Design the piece that holds a 915 mm pressure-sensitive rubber strip across the nose of a field robot, 300 a year. Take x right of the centre line, y ahead of the drive axle, z above ground. It sits on a frame tube whose top is at z 208, held by M6 bolts at x -192, 192 and 322, y 225. The strip's back is at y 300, with M5 threads at x -270, 10, 290 and 540, z 190, and an 8 mm cable sleeve at x 104. Two brackets at x ±134 to ±164 reach forward to y 258. Fingers must hook under a hatch edge at x 0, y 260, z 215. The strip runs from x -309 to 606, and its last 16 mm at each end reach back to y 290. The tube ends at x 338, yet the strip must take 320 N rearward at x 586, outdoors.

One bent angle does it: the top lies on the tube and the front face carries the strip. It is 3 mm S355, laser cut, bent once and powder coated.

The free right end decides the shape. 320 N at 240 mm gives 77 N m at x 346, where that end begins. There the top is 48 mm deep and the face reaches down to z 178. An angle bends askew, which leaves about 1,300 mm³ effective, so bending gives 60 MPa. The strip pushes about 20 mm below the top, and that twist adds some 27 MPa of shear, still far under the steel's 355. Outward the top narrows to 24 mm as the moment falls.

Between x -172 and 172 the top is cut back to y 266, which clears the brackets. A further notch, 90 mm wide and reaching y 282, leaves 22 mm ahead of the hatch for fingers. Bolt holes are 6.6 mm, strip holes 5.5 mm, and the cable's hole is 8.5 mm.

CAD program (build123d, mm):

```python
"""Front carrier. The top of its free right end is 48 deep at the root; bending and twist together make it yield at about 1.5 kN at x 586."""

import math
from build123d import *

SIDES = (1, -1)
Y = Vector(0, 1, 0)
Z = Vector(0, 0, 1)
UP = (Align.CENTER, Align.CENTER, Align.MIN)
CLEAR = {3: 3.4, 4: 4.5, 5: 5.5, 6: 6.6, 8: 8.5}  # clearance holes by thread
TUBE = 30
FRAME_Z = 193
FRAME_TOP, FRAME_UNDER = FRAME_Z + TUBE / 2, FRAME_Z - TUBE / 2
RAIL = 420
FRONT_Y = (RAIL + TUBE) / 2
REAR_RAIL_X = 195
OUTRIGGER_X = 353
BRACKET_T = 3
PLATE_T = 6
AXLE_PLATE_X = REAR_RAIL_X + TUBE / 2 + PLATE_T  # its outer face
TAB_W = 30
NOSE_SCREW_X = 149
FRONT_EDGE_X = (-309, 606)
FRONT_EDGE_Y = (300, 328)
FRONT_EDGE_LEAD = 104
EDGE_SLEEVE = 8
FRONT_BOLT_X = (-192, 192, 322)
FINGER_NOTCH = (45, 282)  # in the front carrier, so that a finger hooks under the hatch: half width, front edge
FRONT_EDGE_SCREWS = (-270, 10, 290, 540)
EDGE_SCREW_Z = 190


def seat(at, axis=Z, across=None):
    """A place whose z points along the axis."""
    return Location(Plane(Vector(at), x_dir=across, z_dir=Vector(axis)))


def outline(points, plane=Plane.XY, radius=0):
    with BuildSketch(plane) as sketch:
        with BuildLine():
            Polyline(*points, close=True)
        make_face()
        if radius:
            fillet(sketch.vertices(), radius)
    return sketch.sketch


def rod(d, start, axis, length, mode=Mode.ADD):
    with Locations(seat(start, axis)):
        Cylinder(d / 2, length, align=UP, mode=mode)


def hole(d, start, axis, depth):
    rod(d, start, axis, depth, Mode.SUBTRACT)


def folded(line, t, plane, start, end):
    """Sheet of thickness t along a middle line, from start to end along the plane's normal; inside radius t."""
    points = [Vector(p) for p in line]
    ways = [(b - a).normalized() for a, b in zip(points, points[1:])]
    normals = [Vector(-w.Y, w.X) for w in ways]
    mitres = [normals[0], *[(a + b) / (1 + a.dot(b)) for a, b in zip(normals, normals[1:])], normals[-1]]
    left, right = ([p + m * (s * t / 2) for p, m in zip(points, mitres)] for s in SIDES)
    with BuildSketch(plane.offset(start)) as section:
        with BuildLine():
            Polyline(*left, *reversed(right), close=True)
        make_face()
        for k in range(1, len(points) - 1):
            inner, outer = (left, right) if ways[k - 1].cross(ways[k]).Z > 0 else (right, left)
            fillet(section.vertices().sort_by_distance(inner[k])[0], t)
            fillet(section.vertices().sort_by_distance(outer[k])[0], 2 * t)
    extrude(section.sketch, end - start, dir=plane.z_dir)


def slab(points, plane, start, end, radius=0, mode=Mode.ADD):
    """An outline extruded from start to end along the plane's normal."""
    extrude(outline(points, plane.offset(start), radius), end - start, dir=plane.z_dir, mode=mode)


SIDE_VIEW = Plane.YZ  # (y, z), normal +x
FRONT_MEMBER_X = (-AXLE_PLATE_X, OUTRIGGER_X - TUBE / 2)
REAR_HALF = REAR_RAIL_X + TUBE / 2


def bumper_carrier(face, root, plan, bolts, screws, cable):
    """A folded angle: its top lies on the frame, its face carries the safety edge."""
    way = math.copysign(1, face)
    with BuildPart() as part:
        folded([(root, FRAME_TOP + BRACKET_T / 2), (face - way * BRACKET_T / 2, FRAME_TOP + BRACKET_T / 2), (face - way * BRACKET_T / 2, FRAME_UNDER)], BRACKET_T, SIDE_VIEW, -700, 700)
        slab(plan, Plane.XY, 150, 250, 4, Mode.INTERSECT)
        for x, y in bolts:
            hole(CLEAR[6], (x, y, FRAME_TOP), Z, BRACKET_T)
        for d, x in [*[(CLEAR[5], x) for x in screws], (EDGE_SLEEVE + 0.5, cable)]:
            hole(d, (x, face, EDGE_SCREW_Z), Y * -way, BRACKET_T)
    return part.part


face, root, ear, (half, notch) = FRONT_EDGE_Y[0], RAIL / 2 + 5, NOSE_SCREW_X + TAB_W / 2 + 8, FINGER_NOTCH
left, right, horn = FRONT_EDGE_X[0] + 18, FRONT_EDGE_X[1] - 18, FRONT_MEMBER_X[1] + 8
plan = [
    (left, face + 10), (left, face - 20), (-REAR_HALF, face - 20), (-REAR_HALF, root), (-ear, root), (-ear, 266), (-half, 266), (-half, notch), (half, notch), (half, 266), (ear, 266), (ear, root),
    (horn, root), (horn, face - 48), (right - 90, face - 44), (right, face - 24), (right, face + 10),
]

result = bumper_carrier(face, root - 5, plan, [(x, FRONT_Y) for x in FRONT_BOLT_X], FRONT_EDGE_SCREWS, FRONT_EDGE_LEAD)
```
